The curved steel deck behind our truck's hood is 2 mm sheet and lifts off for service. It needs an edge piece at each end to hold it to the side walls. The deck's top is an arc of 617 mm radius. Measured at the arc's centre, it runs from 3.7° to 32.1° behind the vertical. The deck ends flush with the walls' outer faces, and your piece hangs outside them. Each wall is 6 mm thick, with two M5 threads 12 mm under the deck's top, at 6.5° and 29.3°. The screws are M5 by 8. The only load is the deck's own weight, about 6 kg with what is welded to it, and being handled. Edges will be touched, and our deburring drum takes nothing over 300 mm. 300 a year.

A flange bent along a curved edge would have to stretch or buckle, so the lip is a separate flat piece, laser-cut to the arc and welded to the deck's end. It is 2 mm S235 like the deck, which suits the weld. With an M5 by 8 screw, 6 mm are left to fill the wall's thread.

The band follows the deck's top and is 20 mm deep. That puts 8 mm between the screws' centres and the lower edge. The two holes are 5.5 mm, which gives the welded deck a little room to settle on its threads.

From end to end the piece measures 303 mm, just too much for the drum, so the edges get a 0.25 mm break by hand. The piece is flat and has no handed features, so left and right are the same.

The model, in OpenSCAD:

```openscad
/*
Deck lip, drawn at its height and depth in the truck.

y runs to the rear from the side walls' rear edge, and z up from the floor; the arc's centre is at y = -457.9, z = 312.1. x = 0 is the face that lies on the right wall.
*/

$fn = 96;

EDGE_BREAK = 0.25;  // dressed by hand before welding and painting, on cut pieces that are too long to tumble
HOOD_REAR = -420;
HOOD_TOP = 930;
HOOD_GAP = 2;
DECK_T = 2;
DECK_LIP = 20;
DECK_SCREW_DROP = 12;
DECK_ARC = [[HOOD_REAR + HOOD_GAP, HOOD_TOP - HOOD_GAP], [-270, 900], [-130, 835]];  // y, z of its top
CLEAR_5 = 5.5;  // clearance hole of an M5 screw
eps = 0.02;

// Centre of the circle through three points.
function arc_center(a, b, c) =
    let (d = 2 * (a.x * (b.y - c.y) + b.x * (c.y - a.y) + c.x * (a.y - b.y)))
    [(a * a * (b.y - c.y) + b * b * (c.y - a.y) + c * c * (a.y - b.y)) / d,
     (a * a * (c.x - b.x) + b * b * (a.x - c.x) + c * c * (b.x - a.x)) / d];

function angle_of(v) = atan2(v.y, v.x);

centre = arc_center(DECK_ARC[0], DECK_ARC[1], DECK_ARC[2]);
radius = norm(DECK_ARC[0] - centre);
front = angle_of(DECK_ARC[0] - centre);
rear = angle_of(DECK_ARC[2] - centre);

// Cross-section of the lip, with its long edges broken.
module section() {
    hull() {
        translate([radius - DECK_LIP, EDGE_BREAK])
            square([DECK_LIP, DECK_T - 2 * EDGE_BREAK]);
        translate([radius - DECK_LIP + EDGE_BREAK, 0])
            square([DECK_LIP - 2 * EDGE_BREAK, DECK_T]);
    }
}

// End of the lip, with its face at y = 0 and the lip towards -y.
module end_break() {
    rotate([90, 0, 0])
        hull() {
            linear_extrude(eps)
                translate([radius - DECK_LIP + EDGE_BREAK, EDGE_BREAK])
                    square([DECK_LIP - 2 * EDGE_BREAK, DECK_T - 2 * EDGE_BREAK]);
            translate([0, 0, EDGE_BREAK])
                linear_extrude(eps)
                    section();
        }
}

// The arc's band about its centre, lying flat.
module deck_band() {
    inset = atan(EDGE_BREAK / (radius - DECK_LIP));
    rotate([0, 0, rear + inset])
        rotate_extrude(angle = front - rear - 2 * inset, $fn = 720)
            section();
    rotate([0, 0, front])
        end_break();
    rotate([0, 0, rear])
        mirror([0, 1, 0])
            end_break();
}

module lip() {
    rotate([90, 0, 90])
        translate([centre.x, centre.y, 0])
            difference() {
                deck_band();
                for (along = [0.1, 0.9])
                    rotate([0, 0, front + (rear - front) * along])
                        translate([radius - DECK_SCREW_DROP, 0, -1])
                            cylinder(d = CLEAR_5, h = DECK_T + 2);
            }
}

lip();
```
